This worm sits on the shaft of a small motor and turns an acetal wheel that drives a window cleaning robot's disc; at rest it should keep the disc from turning back. Distances run forward from the motor's front face, which carries a boss 2 mm high. The motor shaft is 2.3 mm thick and 16 mm long. The wheel's axis crosses at 17.8 mm, 21.46 mm to the side; the wheel has 42 right-hand teeth of normal module 0.8, a 5 degree helix and a pitch radius of 16.86 mm. A ball bearing 684 (4 x 9 x 4 mm), fixed endwise in the housing, begins at 27.3 mm and takes the thrust of 27 N both ways. The passage round the worm is 12.4 mm wide, and 7.7 mm on both sides of the bearing. It runs greased at 9,350 rpm with up to 22 mN m. Make 120,000 a year.

Centre distance and wheel leave a pitch diameter of 9.2 mm. With one start the lead is 2.52 mm and the lead angle 5 degrees, which holds the wheel as long as friction stays above 0.08. That should be so at rest, but it needs a test under vibration.

Free-cutting brass suits the acetal wheel and turns quickly from bar. The thread is 11 mm long and 10.8 mm across. Behind it a 7 mm hub begins 3 mm from the motor's face, clear of the boss. Its 2.28 mm bore is pressed over 13 mm of the shaft.

In front, a 5.4 mm neck ends in a shoulder against the bearing's inner ring. The journal is 4.005 mm thick, and a groove of 3.2 mm behind the bearing takes an E-clip, so thrust is held both ways. The clip is 7.3 mm wide once fitted and passes the 7.7 mm opening. Bore and journal are cut in one chucking, to run true to each other.

CAD program (FreeCAD, mm):

```python
"""Worm. About the middle of its right-hand thread, whose groove crosses +x at z = 0. +z points forward; the motor's front face lies at z = -17.8."""

import math
import FreeCAD as App
import Part
from FreeCAD import Vector

LEAD_IN = 0.4
WORM_MODULE = 0.8
BACKLASH = 0.14
WORM_PITCH_D, WORM_HUB_D, WORM_LONG, WORM_NECK_D, WORM_NECK = 9.2, 7, 11, 5.4, 4
LEAD_ANGLE = math.degrees(math.asin(WORM_MODULE / WORM_PITCH_D))
WORM_LEAD = math.pi * WORM_MODULE / math.cos(math.radians(LEAD_ANGLE))
MOTOR_SHAFT = 2.3
MOTOR_SHAFT_LONG = 16
WORM_GAP, WORM_HUB = 3, 9.3
WORM_BEARING = (4, 9, 4, 5.6, 7.4)  # ball bearing 684: bore, outside, width, and the rings' edges; it takes the worm's thrust both ways
CLIP_GROOVE = 3.2
CLIP = 0.6
WORM_END = 1


def turned(profile):
    """The outline (radius, height) revolved about the z axis."""
    points = [Vector(r, 0, z) for r, z in profile]
    return Part.Face(Part.makePolygon(points + points[:1])).revolve(Vector(0, 0, 0), Vector(0, 0, 1), 360)


def hole(d, z0, z1, lead_in=0):
    """A straight hole from its mouth z0 to z1."""
    way = math.copysign(lead_in, z1 - z0)
    return turned([(0, z0), (d / 2 + lead_in, z0), *([(d / 2, z0 + way)] if lead_in else []), (d / 2, z1), (0, z1)])


WORM_TIP_R, WORM_ROOT_R = WORM_PITCH_D / 2 + WORM_MODULE, WORM_PITCH_D / 2 - 1.25 * WORM_MODULE
WORM_ROOT_WIDE = WORM_LEAD / 2 + BACKLASH / 2 - 2.5 * WORM_MODULE * math.tan(math.radians(20))
WORM_BORE, WORM_DRILL, WORM_BORE_DEEP = MOTOR_SHAFT - 0.02, 2.15, MOTOR_SHAFT_LONG - WORM_GAP + 0.5
WORM_JOURNAL, CLIP_SLOT = WORM_BEARING[0] + 0.005, CLIP + 0.05  # the journal is k5

end, flare = WORM_LONG / 2, (WORM_TIP_R + 0.1 - WORM_ROOT_R) * math.tan(math.radians(20))
shoulder, r = end + WORM_NECK, WORM_JOURNAL / 2
slot = shoulder + WORM_BEARING[2]
tip, mouth = slot + CLIP_SLOT + WORM_END, -end - WORM_HUB
section = Part.makePolygon([Vector(WORM_ROOT_R, 0, -WORM_ROOT_WIDE / 2), Vector(WORM_TIP_R + 0.1, 0, -WORM_ROOT_WIDE / 2 - flare),
                            Vector(WORM_TIP_R + 0.1, 0, WORM_ROOT_WIDE / 2 + flare), Vector(WORM_ROOT_R, 0, WORM_ROOT_WIDE / 2),
                            Vector(WORM_ROOT_R, 0, -WORM_ROOT_WIDE / 2)])
helix = Part.makeLongHelix(WORM_LEAD, 6 * WORM_LEAD, WORM_PITCH_D / 2, 0)
groove = Part.Wire(helix.Edges).makePipeShell([section], True, True)
groove.translate(Vector(0, 0, -3 * WORM_LEAD))

worm = turned([(0, -end), (WORM_TIP_R - 1, -end), (WORM_TIP_R, -end + 1), (WORM_TIP_R, end - 1), (WORM_TIP_R - 1, end), (0, end)])
worm.rotate(Vector(0, 0, 0), Vector(0, 0, 1), 90)
worm = worm.cut(groove)
worm = worm.fuse(turned([(0, -end), (WORM_HUB_D / 2, -end), (WORM_HUB_D / 2, mouth + LEAD_IN), (WORM_HUB_D / 2 - LEAD_IN, mouth), (0, mouth)]))
worm = worm.fuse(turned([(0, end), (WORM_NECK_D / 2, end), (WORM_NECK_D / 2, shoulder), (r, shoulder), (r, slot), (CLIP_GROOVE / 2, slot), (CLIP_GROOVE / 2, slot + CLIP_SLOT),
                         (r, slot + CLIP_SLOT), (r, tip - 0.3), (r - 0.3, tip), (0, tip)]))
worm = worm.cut(hole(WORM_BORE, mouth, mouth + WORM_BORE_DEEP, 0.3))
worm = worm.cut(hole(WORM_DRILL, mouth, mouth + WORM_BORE_DEEP + 0.6))

result = worm
Part.show(result)
```
